- A servo motor drives a 40 mm ball screw inside the crossbeam of a punch press. This bracket holds the motor in line with the screw and carries the screw's first bearing support.
- Datum: the screw's axis and its driven shoulder.
- Support: foot 128 wide, centred, 51 below the axis, four M12 holes 102 apart, 13 and 36 behind the shoulder.
- Motor: flange face 196 behind the shoulder, 130 square, spigot 110, four M8 on a 145 circle; 11 kg.
- Between them turns a coupling 66 across and 83 long. Its clamp screws must be reached from above.
- The crossbeam's floor lies 69 below the axis, with M12 threads under the support's holes. Walls stand 76 to one side and 81 to the other, and a cover at least 95 above.
- Loads: 14 kN along the screw (8 from its stretch, 6 peak thrust) and 38 N m of motor torque.
- 100 a year.

Motor and support must share one axis, so one casting holds both. It is an open trough in GJL-300, sand-cast and milled. All its walls draft upward from the sole, so it needs no core, and the open top lets a key reach the coupling.

The motor's wall is 22 thick at its foot. It is bored 110 for the spigot and tapped M8. Two cheeks tie it to the support's pad and slope down toward it, since the motor's weight and torque act at the wall. Inside, the trough is at least 120 wide, which leaves 27 beside the coupling.

The pad is milled to 18 thick, which brings the support's foot to 51 below the axis. Four M12 screws pass through support and pad into the floor, so the screw's pull goes almost straight down and not through the cheeks.

Sideways, the screws alone wouldn't hold the support in line with the motor: the M12 screws have 0.75 of play each way in the pad's 13.5 holes, and a bellows coupling of this size bears only about 0.2. So the milling of the pad stops 64 from the axis on one side, in one setting with the motor's bore. The cast stock left there is a shoulder 4 high and 36 long, against which the support's side is pushed before its screws are tightened. Over the last 12 toward the motor the cutter runs out through the side, since the radius it would leave in the corner would hold the support off the shoulder.

With its draft the sole is 147 wide and clears the nearer wall by 2.

The model, in OpenSCAD:

```openscad
// X motor bracket.

$fn = 96;
eps = 0.01;

DRAFT = 1.5;
CAST_FILLET = 5;
CAST_STOCK = 4;

// The servo motor, to the catalogue
SERVO_SQUARE = 130;
SPIGOT = 110;
BOLTS = 145;
FLANGE_T = 12;
SERVO_SCREW_D = 8;

// z runs along the ball screw from its driven shoulder, y is up
FLOOR = 69;
MOTOR_Z = -196;

SUPPORT_H = 51;
SUPPORT_L = 63;
SUPPORT_PAD_L = 48;
SUPPORT_W = 128;
CUTTER_RUN_OUT = 12;
BRACKET_WALL = 22;
BRACKET_CHEEK = 10;
SUPPORT_SCREW_CLEAR = 13.5;
SUPPORT_SCREW_LENGTH = 100;
SUPPORT_SCREW_PITCH = 102;
SUPPORT_SCREW_Y = 16;
SUPPORT_SCREW_Z = [-36, -13];

across = [-2 * SERVO_SQUARE, 2 * SERVO_SQUARE] / 2;

function xy(p) = [p[0], p[1]];
function unit(v) = v / norm(v);

// The points of the corner b, rounded if it has a radius
function corner(a, b, c) =
    let (r = len(b) > 2 ? b[2] : 0)
    r == 0 ? [xy(b)] :
    let (
        u = unit(xy(b) - xy(a)),
        v = unit(xy(c) - xy(b)),
        turn = atan2(cross(u, v), u * v),
        side = sign(turn),
        centre = xy(b) - u * r * tan(abs(turn) / 2) + side * r * [-u[1], u[0]],
        start = atan2(u[1], u[0]) - side * 90,
        n = ceil($fn * abs(turn) / 360)
    )
    [for (k = [0:n]) centre + r * [cos(start + turn * k / n), sin(start + turn * k / n)]];

// The face within points [u, v] or [u, v, corner radius]
module outline(points) {
    n = len(points);
    polygon([for (i = [0:n - 1])
        each corner(points[(i + n - 1) % n], points[i], points[(i + 1) % n])]);
}

module block(xs, ys, zs) {
    translate([xs[0], ys[0], zs[0]])
        cube([xs[1] - xs[0], ys[1] - ys[0], zs[1] - zs[0]]);
}

// One corner of the trough, standing on its floor: drafted wall and floor fillet
module trough_corner(h) {
    r = CAST_FILLET - 1;
    x = CAST_FILLET + r * tan(DRAFT) - r / cos(DRAFT);
    n = 24;
    rotate([-90, 0, 0])
        rotate_extrude()
            polygon(concat(
                [[0, 0]],
                [for (k = [0:n])
                    let (a = -90 + (90 - DRAFT) * k / n)
                    [x + r * cos(a), r + r * sin(a)]],
                [[CAST_FILLET + h * tan(DRAFT), h], [0, h]]
            ));
}

// A trough that is parted at its sole: two cheeks tie the motor's wall to the pad of the screw support.
module motor_bracket_casting() {
    lean = tan(DRAFT);
    half = SERVO_SQUARE / 2 + 5;
    top = SERVO_SQUARE / 2 + 2;
    sole = -FLOOR - CAST_STOCK;
    pad = CAST_STOCK - SUPPORT_H;
    face = MOTOR_Z - 2;
    spread = (top - sole) * lean;
    floor_y = BRACKET_CHEEK - FLOOR;
    inner = half - BRACKET_CHEEK;

    difference() {
        intersection() {
            rotate([90, 0, 90])
                linear_extrude(height = 3 * half, center = true)
                    outline([
                        [sole, face - 0.7 * spread],
                        [top, face],
                        [top, MOTOR_Z + 30, 6],
                        [pad, -SUPPORT_L, 8],
                        [pad, 0],
                        [sole, (pad - sole) * lean]
                    ]);
            translate([0, 0, 2 * face])
                linear_extrude(height = SUPPORT_L - 2 * face)
                    outline([
                        [-half - spread, sole],
                        [half + spread, sole],
                        [half, top, 4],
                        [-half, top, 4]
                    ]);
        }
        hull()
            for (x = [-inner + CAST_FILLET, inner - CAST_FILLET],
                 z = [MOTOR_Z + BRACKET_WALL + CAST_FILLET, -SUPPORT_L - 8 - CAST_FILLET])
                translate([x, floor_y, z])
                    trough_corner(top - floor_y + 1);
    }
}

difference() {
    motor_bracket_casting();

    block(across, [-FLOOR - 2 * CAST_STOCK, -FLOOR], [2 * MOTOR_Z, SUPPORT_L]);
    // The pad's milling leaves a shoulder for the support's side, and runs out beside the shoulder's inner end
    block([across[0], SUPPORT_W / 2], [-SUPPORT_H, 0], [-SUPPORT_PAD_L, SUPPORT_L]);
    block(across, [-SUPPORT_H, 0], [-SUPPORT_PAD_L, CUTTER_RUN_OUT - SUPPORT_PAD_L]);
    block(across, across, [MOTOR_Z - BRACKET_WALL, MOTOR_Z]);

    // Bore for the motor's spigot, and the M8 holes for its screws
    translate([0, 0, MOTOR_Z - eps])
        cylinder(d = SPIGOT, h = BRACKET_WALL + CAST_FILLET + eps, $fn = 192);
    for (a = [45:90:315])
        rotate([0, 0, a])
            translate([BOLTS / 2, 0, MOTOR_Z - FLANGE_T])
                cylinder(d = SERVO_SCREW_D, h = FLANGE_T + BRACKET_WALL);

    // Clearance holes for the screws of the support
    for (x = [-SUPPORT_SCREW_PITCH / 2, SUPPORT_SCREW_PITCH / 2], z = SUPPORT_SCREW_Z)
        translate([x, SUPPORT_SCREW_Y, z])
            rotate([90, 0, 0])
                cylinder(d = SUPPORT_SCREW_CLEAR, h = SUPPORT_SCREW_LENGTH);
}
```
